This is the outer side plate of each of a cap press's two arms, 300 a year. With radii from the press's pivot and heights from the bench, it stands 39.5 mm off the arm's centreline, meets a 133 mm column between a base plate at 19 mm and a cap plate at 384 mm, borders an arm cover whose top is at 81 mm, and carries a cap form's saddle at 204 mm height out to radius 419 mm. The saddle's 10 mm bush drops in from above and slides at 185 mm height between radii 351 and 375 mm; a tensioner's 7.9 mm bush enters from the front to radius 350 mm at 86 mm height, its M6 knob sits at radius 316 mm and 89 mm height, its plate swings up to 130 mm height beyond 360 mm, and pressing puts 1,245 N down at radius 376 mm.

Everything this plate meets lies in or square to one plane, so a flat laser-cut profile in 5 mm S235 does the whole job. It is welded into the frame and powder coated with it.

The arm is 62 mm high. Taken alone at the foot of the leg, the plate sees 1,245 N x 301 mm / 3,203 mm³ = 117 MPa, half the yield stress, and the cover and base plate lower that. The leg runs up the column's full height, so the bending enters the column over 365 mm.

The outer end rises behind the tensioner and hooks forward over it. Its neck stays within 360 mm radius while the nose reaches 419 mm under the saddle.

The saddle's slot is 34 x 11 mm, with a 10.5 mm entry at its outer end only, so the form lifts out there and nowhere else. An 8.5 mm slot, open to the front, lets the assembled tensioner slide in. The knob's stud passes a 7.5 mm hole.

The model, in FreeCAD:

```python
"""Outer arm plate, drawn flat: x is minus the radius from the press's pivot, y the height from the bench, z runs through the thickness."""

import math

import FreeCAD as App
import Part
from FreeCAD import Vector

FOOT_H = 15
BASE_T = 4
BASE_TOP = FOOT_H + BASE_T
ARM_T, ARM_IN = 5, 39.5
ARM_TOP = 81
ARM_END_R = 360
HOLDER_BACK_R, HOLDER_NOSE_R, HOLDER_CHIN, HOLDER_TOP = 307, 419, 157, 204
HOLDER_NECK_R, HOLDER_KNEE = 355, 100
HOLDER_SLOT_R, HOLDER_SLOT_W, HOLDER_ENTRY = (346, 380), 11, 10.5  # the saddle's bush lifts out through the entry
OUTER_LEG_R = (75, 67)
COLUMN_D = 133
COLUMN_TOP = 384
SADDLE_KNOB, PIVOT_KNOB = (-370, 185), (-316, 89)
PIVOT = (-350, 86)
PIVOT_SLOT = 8.5


def outline(*corners):
    """A face through corners (x, y) or (x, y, radius)."""
    points, runs = [Vector(c[0], c[1], 0) for c in corners], []
    for k, corner in enumerate(corners):
        p = points[k]
        if len(corner) < 3 or not corner[2]:
            runs.append([p])
            continue
        a, b = (points[k - 1] - p).normalize(), (points[(k + 1) % len(points)] - p).normalize()
        half, r = a.getAngle(b) / 2, corner[2]
        runs.append([p + a * (r / math.tan(half)), p + (a + b).normalize() * (r / math.sin(half) - r), p + b * (r / math.tan(half))])
    edges = []
    for before, run in zip(runs[-1:] + runs, runs):
        if (run[0] - before[-1]).Length > 1e-6:
            edges.append(Part.LineSegment(before[-1], run[0]).toShape())
        if len(run) == 3:
            edges.append(Part.Arc(*run).toShape())
    return Part.Face(Part.Wire(edges))


leg_r = OUTER_LEG_R

root = -math.sqrt((COLUMN_D / 2) ** 2 - ARM_IN**2)
slot_back, slot_front = (-r for r in HOLDER_SLOT_R)
slot_low, slot_high = SADDLE_KNOB[1] - HOLDER_SLOT_W / 2, SADDLE_KNOB[1] + HOLDER_SLOT_W / 2
plate = outline((root, BASE_TOP), (root, COLUMN_TOP), (-leg_r[1], COLUMN_TOP, 8), (-leg_r[0], ARM_TOP, 16), (-HOLDER_BACK_R, ARM_TOP, 14), (-HOLDER_BACK_R, HOLDER_TOP, 17),
                (slot_front + HOLDER_ENTRY, HOLDER_TOP), (slot_front + HOLDER_ENTRY, slot_high), (slot_back, slot_high, 1), (slot_back, slot_low, 1), (slot_front, slot_low, 1), (slot_front, HOLDER_TOP),
                (-HOLDER_NOSE_R, HOLDER_TOP, 1), (-HOLDER_NOSE_R, HOLDER_CHIN, 17), (-HOLDER_NECK_R, HOLDER_CHIN, 25), (-ARM_END_R, HOLDER_KNEE), (-ARM_END_R, BASE_TOP)).extrude(Vector(0, 0, ARM_T))

# the tensioner's bush slides in here
x, y, r = PIVOT[0], PIVOT[1], PIVOT_SLOT / 2
mouth = -ARM_END_R - 10
low, high = Vector(x, y - r, -1), Vector(x, y + r, -1)
slot = Part.Wire([
    Part.makeLine(Vector(mouth, y - r, -1), low),
    Part.Arc(low, Vector(x + r, y, -1), high).toShape(),
    Part.makeLine(high, Vector(mouth, y + r, -1)),
    Part.makeLine(Vector(mouth, y + r, -1), Vector(mouth, y - r, -1)),
])
plate = plate.cut(Part.Face(slot).extrude(Vector(0, 0, ARM_T + 2)))
plate = plate.cut(Part.makeCylinder(7.5 / 2, ARM_T + 2, Vector(*PIVOT_KNOB, -1)))

result = plate
Part.show(result)
```
